- Locks a folded handle lever: it snaps behind a ledge when the lever is pushed shut, and a key cylinder's cam draws it back.
- Datum: the ledge's edge on the dish's rear face; y up, z out.
- Ledge: hook at least 1.5 behind it, towards -y. Pull on the lever: 121 N.
- Carrier: flange from z 14 to 16.5 with a slot 3.2 wide, y 0.3 to 23.5, whose ends limit the travel to 2.8. The lever's ceiling is at z 22.6.
- Cam: axis at y 18.7, radius 15, between z -8 and 2. It swings up from below, enters the catch's plane at about y 8.5, and near level lifts a face at y 17.7 by 2.8.
- Return spring: bore 3.3, axis at z 18.8, from y 44 upwards.
- Greased, damp, -30 to 70 °C; 50,000 a year.

Everything the catch touches lies in one plane, so it can be a single flat outline, 2.8 thick. Die-cast zinc gives that outline without machining; the die parts at mid-thickness, and the piece is tumbled and passivated.

A bar lies on the carrier's flange and two legs go down through the slot. The lower leg ends in the barb, which hooks 2 behind the ledge: 121/(2 x 2.8) = 22 MPa. Its sloping nose lets the ledge push it aside on closing. This leg stops at y 6.2, below the path of the cam.

The upper leg is the finger that the cam lifts, with its face at y 17.7. The legs span 20.4 in a slot of 23.2, which gives the 2.8 of travel.

A toe reaches 4.2 over the flange below the slot. With the catch drawn back 1.4 of it still rests there, so the catch can't tip in. A spigot, 1.4 thick, centres the spring.

The model, in CadQuery:

```python
"""Catch, drawn flat from the ledge's edge: x here is the brief's y (up), y is its z (out), and z runs through the thickness."""

import math

import cadquery as cq

DRAFT = 1
CATCH_T = 2.8
BARB, BARB_Z, TOE, LEG, FINGER, BAR_END, BAR_Z, BAR_TOP = 2, -0.3, -3.9, (0.3, 6.2), (17.7, 20.7), 44, 16.6, 22.3
SPRING_Z = 18.8
SPIGOT_END, SPIGOT_Z = BAR_END + 4, (SPRING_Z - 0.7, SPRING_Z + 0.7)
CATCH = [(TOE, BAR_TOP), (TOE, BAR_Z), (LEG[0], BAR_Z), (LEG[0], BARB_Z), (-BARB, BARB_Z), (-BARB, -1.3), (2.6, -7), (LEG[1], -7),
         (LEG[1], 3.5), (FINGER[0] - 2, 3.5), (FINGER[0], 1.8), (FINGER[0], -3.5), (FINGER[1], -3.5), (FINGER[1], BAR_Z),
         (BAR_END, BAR_Z), (BAR_END, SPIGOT_Z[0]), (SPIGOT_END, SPIGOT_Z[0]), (SPIGOT_END, SPIGOT_Z[1]), (BAR_END, SPIGOT_Z[1]),
         (BAR_END, BAR_TOP)]

profile = cq.Workplane("XY").polyline(CATCH).close()
outline = profile.val()
upper = profile.extrude(CATCH_T / 2, taper=DRAFT)

# the lower half keeps sharp inside corners
inset = CATCH_T / 2 * math.tan(math.radians(DRAFT))
bottom = outline.offset2D(-inset, "intersection")[0].moved(cq.Location((0, 0, -CATCH_T / 2)))
lower = cq.Workplane(obj=cq.Solid.makeLoft([outline, bottom]))

result = upper.union(lower)
```
